Fixed on a recorder's motor, this pulley drives a flywheel of 38 mm pitch diameter through a square rubber belt of 1 x 1 mm. The flywheel's 2 mm capstan must move tape at 47.6 mm/s with the motor at 2,400 rpm. Measured from the free end of the motor's plain 2 mm shaft, the belt's middle plane lies 2 mm up, and the heads of the motor's screws begin at 5.6 mm, outside a 13 mm circle; speed must stay even, as the ear notices flutter, and the year's need is 100,000.

The capstan needs 47.6 x 60/(π x 2) = 455 rpm, so the pitch diameter is 38 x 455/2,400 = 7.2 mm. With a 1 mm belt the groove's root is 6.2 mm. An error of 0.05 mm on that diameter shifts the speed by 0.7%, and an eccentric groove would be heard as flutter. The pulley is therefore turned from brass bar, with groove and reamed bore cut in one chucking.

The groove is 1.2 mm wide, which gives the belt 0.1 mm each side. Rims of 8 mm diameter stand 0.9 mm above the root and keep the belt in.

At 4 mm long, the pulley ends flush with the shaft and stays 1.6 mm below the screw heads. The groove lies in the middle, so it can go on either way round. The bore is 2.02 mm, a slip fit for retaining compound; pressing would load the small motor's bearings.

CAD program (FreeCAD, mm):

```python
"""Motor pulley. z = 0 is the belt's middle plane, 2 mm up from the free end of the motor's shaft."""

import FreeCAD as App
import Part
from FreeCAD import Vector

BELT = 1
PULLEY_D = 7.2
PULLEY_RIM = PULLEY_D + 0.8
PULLEY_LENGTH = 4
PULLEY_BORE = 2.02
GROOVE = BELT + 0.2

root, rim, bore, half, end = (PULLEY_D - BELT) / 2, PULLEY_RIM / 2, PULLEY_BORE / 2, GROOVE / 2, PULLEY_LENGTH / 2

body = Part.makeCylinder(rim, PULLEY_LENGTH, Vector(0, 0, -end))
shaft_hole = Part.makeCylinder(bore, PULLEY_LENGTH + 2, Vector(0, 0, -end - 1))
groove = Part.makeCylinder(rim + 1, GROOVE, Vector(0, 0, -half)).cut(
    Part.makeCylinder(root, GROOVE + 2, Vector(0, 0, -half - 1))
)

result = body.cut(groove).cut(shaft_hole)
Part.show(result)
```
